A launcher's barrel is rolled by hand about its own axis, clicks every 45° and stops at 90° each way. Design the bearing between barrel and housing.

Lengths count forward from the housing's front face.
- Barrel: aluminium, 50 mm. A ring on it ends at -18.85 and a collar's face is at +9.5; together they hold it lengthwise. The ring can shift 0.05 mm rearward in its groove, and the collar 0.1 mm forward on the barrel.
- Housing: three bosses leave a circle of 55.6 mm at the face and 55.2 mm at -18.7. Screws of 2.2 mm come through them on a 62.6 mm circle at 90°, 210° and 330°, and stand out 5.5 mm.
- Collar: a bore of 50.24 mm on the barrel; a skirt 72.2 mm inside at its rear edge and 72 mm at the collar's face; detent dimples at 31.3 mm radius; a stop lug 6 mm wide, at the top in mid-roll, reaching back to +6.
- An M4 x 9 ball plunger, at 270°, works on the dimples.
- Loads: 30 N across the barrel at +83; 2.3 N m against the stops.
- 3,000 a year. No lubrication.

Acetal slides dry on aluminium, so the sleeve itself is the bearing. It is moulded, parted at the flange, and then bored to 50.14 mm, because the draft would leave a tapered bore. The wall is 2.6 mm at the flange and 2.4 mm at the rear end.

It is 28 mm long, from -18.7 to +9.3, and leaves the barrel about 0.5 mm of end play: 0.35 mm between ring and collar, and 0.15 mm that these two can shift. The 30 N makes 2.6 N m about its middle, roughly 140 N at each end, under 1 MPa on the bore. The 0.14 mm play lets the muzzle move 0.44 mm either way, about 0.9 mm in all.

The body is 55.4 mm at the flange and tapers rearward, so the housing's bosses centre it. A 71 mm flange seats on the housing, with three pilot bosses for the screws.

In front of the flange are the plunger's boss, tapped M4 in a jig, and two stop blocks. Each block is 4 mm thick, stands on the flange and runs from 26 to 34.5 mm sideways from the axis. 2.3 N m gives 73 N there, and the 7 mm of the block outside the body carry about 19 MPa at the root.

The blocks start at 26 mm to merge with the round body. From 27.3 mm they would only graze it; beside the contact a slit would open to 0.6 mm, and the steel for it would end in a knife edge. They end at 34.5 mm because the collar can shift 0.19 mm (0.07 mm with the barrel and 0.12 mm on it). Their outer corners lie 35.2 mm from the axis, 0.8 mm from the collar's skirt; blocks that ran to 35.3 mm would have them at 35.99 mm, 0.1 mm from the skirt, and could rub. The plunger's boss by itself would also only graze the body, with a sharp cleft on each side, so a web 5 mm wide joins them along its whole length. The steel beside the web ends 0.9 mm wide.

The model, in OpenSCAD:

```openscad
// Roll sleeve. Z runs forward and Y up; the housing's front face, from which the brief counts, lies at z = 22.

$fn = 180;

WALL = 2.5;  // thickness of the flange
DRAFT = 0.6;  // degrees, on body, bosses and stop blocks
PILOT_22 = 1.75;
HOUSING_D = 72;
HOUSING_FRONT = 22;
SLEEVE_R = 31.3;
SLEEVE_ANGLES = [90, 210, 330];
SLEEVE_REAR = 3.3;
COLLAR_FACE = 31.5;
ROLL_LUG = 6;
BARREL_D = 50;
eps = 0.01;

machined = true;

flange = HOUSING_FRONT;
nose = COLLAR_FACE - 0.2;
detent = [[0, -SLEEVE_R]];
sleeve_screws = [for (a = SLEEVE_ANGLES) polar(SLEEVE_R, a)];

function polar(r, angle) = [r * cos(angle), r * sin(angle)];

// A rectangular block from z0 up to z1, narrowing by its draft.
module prism(x0, x1, y0, y1, z0, z1, taper = DRAFT) {
    w = x1 - x0;
    d = y1 - y0;
    inset = 2 * (z1 - z0) * tan(taper);
    translate([(x0 + x1) / 2, (y0 + y1) / 2, z0])
        linear_extrude(height = z1 - z0, scale = [(w - inset) / w, (d - inset) / d])
            square([w, d], center = true);
}

// Round bosses of diameter d at z0 that narrow toward z1.
module boss(d, z0, z1, places = [[0, 0]], taper = DRAFT) {
    height = abs(z1 - z0);
    for (p = places)
        translate([p[0], p[1], z0])
            mirror([0, 0, z1 < z0 ? 1 : 0])
                cylinder(h = height, r1 = d / 2, r2 = d / 2 - height * tan(taper));
}

// Cutter from z0 up to z1, running past both ends.
module bore(d, z0, z1, places = [[0, 0]], taper = DRAFT) {
    boss(d + 2 * eps * tan(taper), z0 - eps, z1 + eps, places, taper);
}

module holes(d, z0, z1, places = [[0, 0]]) {
    bore(d, z0, z1, places, taper = 0);
}

module sleeve() {
    difference() {
        union() {
            boss(55.4, flange, nose);
            boss(55.4, flange, SLEEVE_REAR);
            boss(HOUSING_D - 1, flange, flange + WALL, taper = 0);
            boss(7.6, flange, nose, detent);
            // web between the plunger's boss and the body
            prism(-2.5, 2.5, -SLEEVE_R, -26, flange + 1, nose);
            // roll stops, from 26 to 34.5: they merge with the body and clear the collar's skirt
            for (side = [-1, 1])
                prism(side * 30.25 - 4.25, side * 30.25 + 4.25,
                      -ROLL_LUG / 2 - 4, -ROLL_LUG / 2, flange + 1, nose - 0.5);
            boss(5.2, flange + 1, flange + 5.7, sleeve_screws);
        }
        if (machined)
            holes(BARREL_D + 0.14, SLEEVE_REAR, nose);
        else
            bore(BARREL_D - 0.9, SLEEVE_REAR, nose, taper = -DRAFT);
        holes(PILOT_22, flange, nose, sleeve_screws);
        holes(machined ? 4 : 3.3, flange, nose, detent);
    }
}

sleeve();
```
